A servo motor's stator has twelve separately wound teeth, and one of these pieces caps each end of each tooth, keeping the end turns off the steel and holding them in place: 480,000 a year, one shape for both ends. Taking x outward from the motor axis and z from the core's end face, the tooth is 4 mm wide, the winding lies between x = 15 and 24 mm and is up to 3 mm deep, the steel has a 3.05 mm wide notch from x = 25.5 mm, and the next segments begin at ±15°. Slot liners of 0.25 mm paper cover the tooth's two sides and stand 1.5 mm out at each end. At the rear end two 0.8 × 5 mm pins at x = 25.15, y = ±2.2 mm take the 0.475 mm wire ends and pass 0.3 mm beyond a 1 mm circuit board resting on this piece. The rotor is 27.4 mm across, the frame's bore 53 mm, and there is 5 mm of axial room at the front; the winding may reach 130 °C.

At 480,000 a year and 130 °C, this is a moulding in flame-retardant PBT with 30% glass.

A saddle 1.5 mm thick covers the tooth's end. With 3 mm of wire on it the end turns reach 4.5 mm, so the two cheeks stand 4.8 mm high. They keep the wire in, carry the board clear of it and still fit the 5 mm of room. The inner cheek stays 0.1 mm inside its segment's sides, so neighbours that sit straight never touch before the steel does. The first layer of wire bends through 90° over the saddle's two long top edges, and sharp ones can damage its enamel. They therefore have a 0.5 mm radius, just over the wire's own diameter.

Behind the outer cheek a bar 3.3 mm high holds the pins in holes 2.2 mm deep. Two 2 mm notches in the cheek lead the wire ends straight to them. A peg 2.9 mm wide drops 2 mm into the steel's notch and locates the cap sideways. It is only 0.85 mm long in x, so the cap can still turn on it, and half a degree would use up the inner cheek's 0.1 mm. The winding fixture must therefore hold the saddle in line with the tooth until the wire grips both.

The outside ends at 26.35 mm radius, 0.15 mm clear of the frame. Cheeks and bar have 0.5° of draft.

CAD program (FreeCAD, mm):

```python
"""Tooth insulator. Caps one end of a segment; x is radial from the motor's axis and z = 0 is the core's end."""

import math
import FreeCAD as App
import Part
from FreeCAD import Vector

SIDE = 60
BOND = 0.04  # play of a bonded seat
SLOTS = 12
SEGMENT = 360 / SLOTS
TOOTH_W = 4
SHOE_BACK, YOKE_FLAT = 15, 24  # the winding room lies between these two
BACK_NOTCH = 25.5
STATOR_KEY_W = 3
PUNCH_R = 0.25
SADDLE_T, CHEEK_T, CHEEK_W, CHEEK_H = 1.5, 0.85, 11.4, 4.8
SADDLE_R = 0.5  # the wire bends over the saddle's long top edges
INSULATOR_R, INSULATOR_PLAY, INSULATOR_DRAFT = 26.35, 0.1, 0.5
TERMINAL_BAR_W, TERMINAL_BAR_H, WIRE_NOTCH, PEG_L = 6.8, 3.3, 2, 2
PIN_D = 0.8
PIN_L = 5
PIN_AT = (25.15, 2.2)
PIN_PROUD = 0.3
RING_T = 1


def slope(angle):
    return math.tan(math.radians(angle))


def segment_side(x):
    """Half the width of a segment, at x from the axis."""
    return x * slope(SEGMENT / 2)


def outline(start, end, near, far, z):
    """A closed outline between two distances from the axis, with half its width at each."""
    points = [Vector(start, -near, z), Vector(end, -far, z), Vector(end, far, z), Vector(start, near, z)]
    return Part.makePolygon(points + points[:1])


def segment_band(start, end, play=0, z=0):
    """The room of one segment between two distances from the axis."""
    return outline(start, end, segment_side(start) - play, segment_side(end) - play, z)


def drafted_block(start, length, width, height):
    """A block on z = 0 whose sides lean inwards by the draft."""
    inset = height * slope(INSULATOR_DRAFT)
    end, half = start + length, width / 2
    bottom = outline(start, end, half, half, 0)
    top = outline(start + inset, end - inset, half - inset, half - inset, height)
    return Part.makeLoft([bottom, top], True, True)


PINS = [(PIN_AT[0], side * PIN_AT[1]) for side in (-1, 1)]  # start and finish of a coil
PIN_FOOT = CHEEK_H + RING_T + PIN_PROUD - PIN_L

# cheeks that hold the end turns
inset = CHEEK_H * slope(INSULATOR_DRAFT)
side_inset = inset / math.cos(math.radians(SEGMENT / 2))
shoe_cheek = Part.makeLoft([
    segment_band(SHOE_BACK - CHEEK_T, SHOE_BACK, INSULATOR_PLAY),
    segment_band(SHOE_BACK - CHEEK_T + inset, SHOE_BACK - inset, INSULATOR_PLAY + side_inset, CHEEK_H),
], True, True)
yoke_cheek = drafted_block(YOKE_FLAT, CHEEK_T, CHEEK_W, CHEEK_H)

# saddle between the two slot liners
saddle = Part.makeBox(YOKE_FLAT - SHOE_BACK + CHEEK_T, TOOTH_W, SADDLE_T,
                      Vector(SHOE_BACK - CHEEK_T / 2, -TOOTH_W / 2, 0))
saddle = saddle.makeFillet(SADDLE_R, [e for e in saddle.Edges
                                      if e.BoundBox.ZMin > SADDLE_T - 0.01 and e.BoundBox.XLength > TOOTH_W])

# bar for the two pins
bar = drafted_block(YOKE_FLAT + CHEEK_T / 2, SIDE, TERMINAL_BAR_W, TERMINAL_BAR_H)
rim = Part.makeCone(INSULATOR_R, INSULATOR_R - TERMINAL_BAR_H * slope(INSULATOR_DRAFT), TERMINAL_BAR_H)
bar = bar.common(rim.rotated(Vector(0, 0, 0), Vector(0, 0, 1), 180))  # seam away from the bar

# peg in the segment's notch
peg_w = STATOR_KEY_W - INSULATOR_PLAY
peg = Part.makeBox(SIDE, peg_w, PEG_L, Vector(BACK_NOTCH, -peg_w / 2, -PEG_L))
peg = peg.makeFillet(PUNCH_R, [e for e in peg.Edges
                               if e.BoundBox.XMax < BACK_NOTCH + 0.01 and e.BoundBox.ZLength > PEG_L / 2])
rim = Part.makeCylinder(INSULATOR_R, PEG_L, Vector(0, 0, -PEG_L))
peg = peg.common(rim.rotated(Vector(0, 0, 0), Vector(0, 0, 1), 180))

insulator = saddle.multiFuse([shoe_cheek, yoke_cheek, bar, peg]).removeSplitter()

for x, y in PINS:
    notch = Part.makeBox(2 * WIRE_NOTCH, WIRE_NOTCH, CHEEK_H,
                         Vector(x - WIRE_NOTCH, y - WIRE_NOTCH / 2, TERMINAL_BAR_H))
    hole = Part.makeCylinder((PIN_D + BOND) / 2, TERMINAL_BAR_H - PIN_FOOT, Vector(x, y, PIN_FOOT))
    insulator = insulator.cut(notch).cut(hole)

result = insulator.removeSplitter()
Part.show(result)
```
